- A sheet cover lies over a table axis of a benchtop robot, and operators lean on it. This part must keep it from taking a lasting bend.
- The cover is 1.2 mm mild steel, 144 mm wide, with side edges 8 mm deep. It rests on two blocks whose inner faces are 433 mm apart.
- Heights are measured down from the cover's inner face. A carriage plate runs the full length with its top at 8.3 mm.
- Rubber buffers stand out 11 mm from each block, with their tops at 6.3 mm.
- Load: a 100 N hand at mid-span.
- The cover is painted after this part is in place. 400 a year.

A 100 N hand at mid-span gives 100 x 433 / 4 = 10.8 N m. The bare cover would see about 240 MPa, around the yield of mild sheet. Thicker sheet adds weight everywhere, while depth in the middle works better.

I bend a hat section from the same 1.2 mm DC01: a 40 mm crown, sides sloping at 30 degrees, and 12 mm brims that lie flat on the cover for spot welds. It is laser-cut and press-braked, so it needs no tool of its own.

The hat is 6.5 mm deep. With the cover it brings the stress down to about 31 MPa and the sag to about 0.4 mm, out of the 1.5 mm between the cover's side edges and the carriage. It is 409 mm long, which leaves 1 mm to each buffer.

CAD program (OpenSCAD, mm):

```openscad
// Y cover rib.

$fn = 96;

BUFFER_H = 11;
Y_TRAVEL = 350;
THIN = 1.2;
Y_CARRIAGE_L = 72;
Y_END_T = 9;
Y_CRUSH = 5.5;
Y_END_AT = Y_TRAVEL / 2 + Y_CARRIAGE_L / 2 + Y_CRUSH + Y_END_T / 2;
// the covers' stiffeners
HAT_CROWN = 40;
HAT_BRIM = 12;
HAT_H = 6.5;
HAT_SLOPE = 30;

length = 2 * (Y_END_AT - BUFFER_H - 1) - Y_END_T;
web = HAT_CROWN / 2 + (HAT_H - THIN) / tan(HAT_SLOPE);

bend_r = THIN;  // inside radius of the bends
step = 360 / $fn;

function reverse(points) = [for (i = [len(points) - 1 : -1 : 0]) points[i]];

function arc(centre, r, from, way) =
    [for (a = [0 : step : HAT_SLOPE]) centre + r * [cos(from + way * a), sin(from + way * a)]];

// One half of the hat's line, d above the sheet's underside
function half(d) = concat(
    arc([HAT_CROWN / 2 - (bend_r + THIN) * tan(HAT_SLOPE / 2), -HAT_H + THIN + bend_r],
        bend_r + THIN - d, -90, 1),
    arc([web + bend_r * tan(HAT_SLOPE / 2), -THIN - bend_r],
        bend_r + d, 90 + HAT_SLOPE, -1),
    [[web + HAT_BRIM, -THIN + d]]
);

function line(d) = concat([for (p = reverse(half(d))) [-p[0], p[1]]], half(d));

module section() {
    polygon(concat(line(0), reverse(line(THIN))));
}

rotate([90, 0, 90])
    linear_extrude(length, center = true)
        section();
```
